- Removable lid in the roof of a drone's body. It gives access to the wiring and carries the autopilot.
- Centre of the opening is the datum. The opening's corners lie at (±59.8, ±87.8), joined by arcs through (±52.3, 0) and (0, ±81.3), with 8.8 mm corner radii.
- It rests on four supports level with the underside of the 2 mm roof. Their M3 studs at (±40, ±71) stand 8 mm high, and threaded posts come down on them.
- The autopilot has M3 screws on a 45 mm square at the centre. Some users strap theirs down instead.
- Leads must pass from the autopilot into the body.
- Load: a few newtons. Outdoor use.
- It should lie flush with the roof and weigh little.
- Needed: 300 a year.

The lid carries only an autopilot, so its thickness follows from lying flush: 2 mm carbon-epoxy sheet, the same as the roof around it. Routing cuts the curved outline without tooling.

The outline runs 1.6 mm inside the opening at the middle of each side, narrowing to 1.2 mm at the rounded corners. That gap absorbs the position error of the four studs, which locate the lid, so its edge never has to fit. The stud holes are 3.2 mm.

Four more 3.2 mm holes take the 45 mm autopilot pattern. For a strapped autopilot there are two slots on each side, 64 x 4.5 mm, at x = ±34 and ±42. They end at y = ±32, well short of the stud holes. Two ovals of 40 x 17 mm at y = ±62 let the leads down at either end of the autopilot.

CAD program (FreeCAD, mm):

```python
"""Hatch."""

import math

import FreeCAD as App
import Part
from FreeCAD import Vector

SHEET = 2  # carbon plate
M3_CLEAR = 3.2
STRAP_SLOT_W = 4.5
OVAL_L = 40
OVAL_W = 17
BOARD_SQUARES = (30.5, 45)  # M3 patterns of autopilots and distribution boards
DECK_W, DECK_L, DECK_WAIST_W, DECK_WAIST_L, DECK_R = 118, 174, 103, 161, 8
HATCH_GAP = 1.6
HATCH_OVAL_Y, HATCH_SLOT_X, HATCH_SLOT_L = 62, (34, 42), 64
DECK_POST_AT = (40, 71)
SIDES = (-1, 1)


def four(x, y):
    return [(i * x, j * y) for i in SIDES for j in SIDES]


DECK_HOLES = four(*DECK_POST_AT)


def arc(*points):
    return Part.Arc(*[Vector(x, y, 0) for x, y in points]).toShape()


def waisted(grow=0):
    """The outline midway between the lid's edge and the opening's; grow moves its corners and mid-sides outward."""
    x, y = DECK_W / 2 + grow, DECK_L / 2 + grow
    waist_x, waist_y = DECK_WAIST_W / 2 + grow, DECK_WAIST_L / 2 + grow
    r = DECK_R + grow

    # radii and centres of the hollow side and end arcs
    side_r = (y**2 + (x - waist_x) ** 2) / (2 * (x - waist_x))
    end_r = (x**2 + (y - waist_y) ** 2) / (2 * (y - waist_y))
    side_c = Vector(waist_x + side_r, 0, 0)
    end_c = Vector(0, waist_y + end_r, 0)

    # the corner's rounding touches both arcs from inside the outline
    d = (end_c - side_c).Length
    along = ((side_r + r) ** 2 - (end_r + r) ** 2 + d**2) / (2 * d)
    across = math.sqrt((side_r + r) ** 2 - along**2)
    u = (end_c - side_c) * (1 / d)
    corner_c = side_c + u * along + Vector(-u.y, u.x, 0) * across
    to_side = (side_c - corner_c).normalize()
    to_end = (end_c - corner_c).normalize()
    a = corner_c + to_side * r
    b = corner_c + to_end * r
    mid = corner_c + (to_side + to_end).normalize() * r

    # counterclockwise, half the outline at a time
    edges = []
    for s in SIDES:
        edges.append(arc((s * a.x, -s * a.y), (s * waist_x, 0), (s * a.x, s * a.y)))
        edges.append(arc((s * a.x, s * a.y), (s * mid.x, s * mid.y), (s * b.x, s * b.y)))
        edges.append(arc((s * b.x, s * b.y), (0, s * waist_y), (-s * b.x, s * b.y)))
        edges.append(arc((-s * b.x, s * b.y), (-s * mid.x, s * mid.y), (-s * a.x, s * a.y)))
    return Part.Face(Part.Wire(edges))


def strap_slot(x):
    w = STRAP_SLOT_W / 2
    y = HATCH_SLOT_L / 2 - w
    return Part.Face(Part.Wire([
        Part.LineSegment(Vector(x + w, -y, 0), Vector(x + w, y, 0)).toShape(),
        arc((x + w, y), (x, y + w), (x - w, y)),
        Part.LineSegment(Vector(x - w, y, 0), Vector(x - w, -y, 0)).toShape(),
        arc((x - w, -y), (x, -y - w), (x + w, -y)),
    ]))


up = Vector(0, 0, SHEET)
plate = waisted(-HATCH_GAP / 2).extrude(up)

cutters = []
for s in SIDES:
    oval = Part.Ellipse(Vector(0, s * HATCH_OVAL_Y, 0), OVAL_L / 2, OVAL_W / 2)
    cutters.append(Part.Face(Part.Wire([oval.toShape()])).extrude(up))
for x in HATCH_SLOT_X:
    for s in SIDES:
        cutters.append(strap_slot(s * x).extrude(up))
for x, y in DECK_HOLES + four(BOARD_SQUARES[1] / 2, BOARD_SQUARES[1] / 2):
    cutters.append(Part.makeCylinder(M3_CLEAR / 2, SHEET, Vector(x, y, 0)))

result = plate.cut(cutters)
Part.show(result)
```
